The shaft of a drone's outrunner motor ties the turning bell and the propeller to the fixed base.

Heights are from the motor's mounting face, under which lies a flat support:

- Two bearings of 15 mm bore, at 4 to 11 and 53.5 to 60.5 mm.
- Below the lower bearing: a 1 mm shim and a 15 x 1 circlip.
- Between the upper bearing and the bell: a wave washer, 1 mm high as fitted, which pushes bell and shaft up against the circlip.
- Bell: bore of 15.97 mm from 61.5 to 71.5 mm, in a boss 40 mm across.
- The propeller's hub goes on top. It has a 19 mm recess, 2.5 mm deep, and four M4 screws at (±8, ±13) that thread into the bell.
- Propeller pull: 200 N upward. Torque: 8 N m. Speed: 3,950 rpm.
- The bell must run true and stay on if its fit loosens.
- Open to rain and spray.
- 800 a year.

The shaft must centre bell and propeller on one axis, and nothing may depend on a press fit alone. I turn it from 303 stainless, which stands the spray, and grind journal and seat.

The journal is 15 mm. Above it the seat steps up to 16 mm, so the journal slips freely through the bell's bore and only the seat presses in, with 0.03 mm of interference. Over the seat comes a flange, 40 mm wide and 2 mm thick. The hub's four screws pass through it and clamp it between bell and hub, so it takes thrust and tilt, and the torque passes from bell to hub through this clamped joint, not through the press fit. An 18.95 mm spigot on top centres the propeller.

The pull ends at the circlip. Its groove is 14.3 mm wide across, which leaves a 16 mm² shoulder: 200 / 16 = 12 MPa. An 11 mm bore takes out weight. The lower end stops at 0.5 mm, clear of the support.

The model, in CadQuery:

```python
"""Motor shaft. The journal passes freely through the bell, whose bore meets only the larger seat. The hub's screws clamp the flange, which takes thrust and tilt."""

import cadquery as cq

CLEAR = {3: 3.4, 4: 4.5, 6: 6.6, 8: 8.5}
LEAD_IN = 0.5
RUN_PLAY = 0.05
TOWER_TOP = 60.5
SHAFT_D = 15
BEARING_T = 7
BEARING_Z = (4, TOWER_TOP - BEARING_T)
BELL_CEILING = 61.5
BELL_BOSS = 40
BELL_BOSS_TOP = 71.5
SHAFT_END, SHAFT_SEAT, SHAFT_FLANGE_T, SHAFT_HEAD, SHAFT_HEAD_T, SHAFT_BORE = 0.5, 16, 2, 19, 2, 11
SHIM_T = 1
CIRCLIP_GROOVE = (14.3, 1.1)
HUB_SCREWS = [(x, y) for x in (-8, 8) for y in (-13, 13)]


def half_section(points):
    """A turned piece's half section, as (radius, z)."""
    return cq.Workplane("XZ").polyline(points).close()


def holes(places, d, start, end):
    """Round holes along z."""
    return cq.Workplane("XY", origin=(0, 0, start)).pushPoints(places).circle(d / 2).extrude(end - start)


def ring(outside, bore, height):
    return cq.Workplane("XY").circle(outside / 2).circle(bore / 2).extrude(height)


GROOVE_TOP, HUB_Z = BEARING_Z[0] - SHIM_T, BELL_BOSS_TOP + SHAFT_FLANGE_T
SHAFT_TOP, SHAFT_PILOT = HUB_Z + SHAFT_HEAD_T, (SHAFT_HEAD - RUN_PLAY) / 2
SHAFT_LOWER = [(SHAFT_D / 2 - 0.3, SHAFT_END), (SHAFT_D / 2, SHAFT_END + 0.3), (SHAFT_D / 2, BELL_CEILING),
               (SHAFT_SEAT / 2, BELL_CEILING + 1), (SHAFT_SEAT / 2, BELL_BOSS_TOP), (BELL_BOSS / 2, BELL_BOSS_TOP)]
SHAFT_UPPER = [(SHAFT_PILOT - LEAD_IN, SHAFT_TOP), (SHAFT_PILOT, SHAFT_TOP - LEAD_IN), (SHAFT_PILOT, HUB_Z), (BELL_BOSS / 2, HUB_Z)]

shaft = (
    half_section([(SHAFT_BORE / 2, SHAFT_END), *SHAFT_LOWER, *SHAFT_UPPER[::-1], (SHAFT_BORE / 2, SHAFT_TOP)])
    .revolve(360, (0, 0, 0), (0, 1, 0))
    .cut(holes(HUB_SCREWS, CLEAR[4], BELL_BOSS_TOP, HUB_Z))
    .cut(ring(SHAFT_D + 1, *CIRCLIP_GROOVE).translate((0, 0, GROOVE_TOP - CIRCLIP_GROOVE[1])))
)

result = shaft
```
